Six gears a year are needed for the shaft of a 16 mm brushless motor that drives a roller at twice its own speed.

Datum: motor axis and the face of the motor's mounting plate.
- Shaft: 1.99 mm across, reaching 9.5 mm out from the plate. Its outer 9 mm have a flat 0.8 mm from the axis.
- Driven gear: 24 teeth, module 0.5, 20° pressure angle, 4 mm wide. It lies 5.5 to 9.5 mm from the plate, with its axis 18.1 mm away.
- A fixed cheek stands 10 mm from the plate.
- A bar passes 13.2 mm below the axis.
- Torque: 8 mN m lasting, 24 mN m peak, in both directions, at 6,000 rpm.
- Motors wear out. The gear must come off and go onto the next one without a press, since the motor's bearings would not stand it.

To double the speed of a 24-tooth gear takes 48 teeth. At module 0.5 the tips reach 12.5 mm from the axis, 0.7 mm clear of the bar.

The gear is brass, turned, reamed and hobbed. The tooth load is small: 0.024 / 0.012 = 2 N at peak.

What shapes the part is the fastening. Pressing onto a 2 mm shaft is ruled out, so an M2 set screw bears on the flat and takes torque both ways. It needs a hub beside the teeth: 8 mm across, which gives the screw 3 mm of thread, with the hole 6.5 mm from the toothed end.

Teeth and hub together are 9 mm long. The teeth lie at the outer end, in line with the driven gear, and the hub points to the motor. That leaves 0.5 mm to the plate and 0.5 mm to the cheek. The 2 mm bore slides onto the shaft with 0.01 mm of play, and has a 0.3 mm lead-in on the hub side.

The model, in FreeCAD:

```python
"""Motor gear. Origin on the motor's axis, in the outer face of the teeth, 9.5 mm from the plate; z points to the motor."""

import FreeCAD as App
import Part
from FreeCAD import Vector
from math import acos, cos, degrees, radians, sin, tan

LEAD_IN = 0.3
BACKLASH = 0.03
DRIBBLER_MODULE = 0.5
MOTOR_TEETH = 48
GEAR_W = 4
MOTOR_GEAR_HUB, MOTOR_GEAR_L, SET_SCREW_AT = 8, 9, 6.5
SPIN_SHAFT = 2


def polar(r, angle):
    return Vector(r * cos(radians(angle)), r * sin(radians(angle)), 0)


def flank(module, teeth, r, backlash):
    """Half the angle of a 20 degree involute tooth at radius r."""
    pitch_r = module * teeth / 2
    pressure = acos(min(1, pitch_r * cos(radians(20)) / r))
    return 90 / teeth + degrees(tan(radians(20)) - radians(20) - tan(pressure) + pressure - backlash / 2 / pitch_r)


def gear_outline(module, teeth):
    """A spur gear with a tooth on +x."""
    pitch_r = module * teeth / 2
    root_r, tip_r = pitch_r - 1.25 * module, pitch_r + module
    radii = (root_r, (root_r + tip_r) / 2, tip_r)
    halves = [flank(module, teeth, r, BACKLASH) for r in radii]
    edges, step = [], 360 / teeth
    for k in range(teeth):
        rising, falling = ([polar(r, k * step + side * a) for r, a in zip(radii, halves)] for side in (-1, 1))
        next_root = polar(root_r, (k + 1) * step - halves[0])
        edges += [
            Part.Arc(*rising).toShape(),
            Part.LineSegment(rising[2], falling[2]).toShape(),
            Part.Arc(*falling[::-1]).toShape(),
            Part.LineSegment(falling[0], next_root).toShape(),
        ]
    return Part.Face(Part.Wire(edges))


gear = gear_outline(DRIBBLER_MODULE, MOTOR_TEETH).extrude(Vector(0, 0, GEAR_W))
gear = gear.fuse(Part.makeCylinder(MOTOR_GEAR_HUB / 2, MOTOR_GEAR_L)).removeSplitter()

gear = gear.cut(Part.makeCylinder(SPIN_SHAFT / 2, MOTOR_GEAR_L))
gear = gear.cut(Part.makeCone(SPIN_SHAFT / 2, SPIN_SHAFT / 2 + LEAD_IN, LEAD_IN, Vector(0, 0, MOTOR_GEAR_L - LEAD_IN)))
gear = gear.cut(Part.makeCylinder(2 / 2, MOTOR_GEAR_HUB / 2, Vector(0, 0, SET_SCREW_AT), Vector(1, 0, 0)))

result = gear
Part.show(result)
```
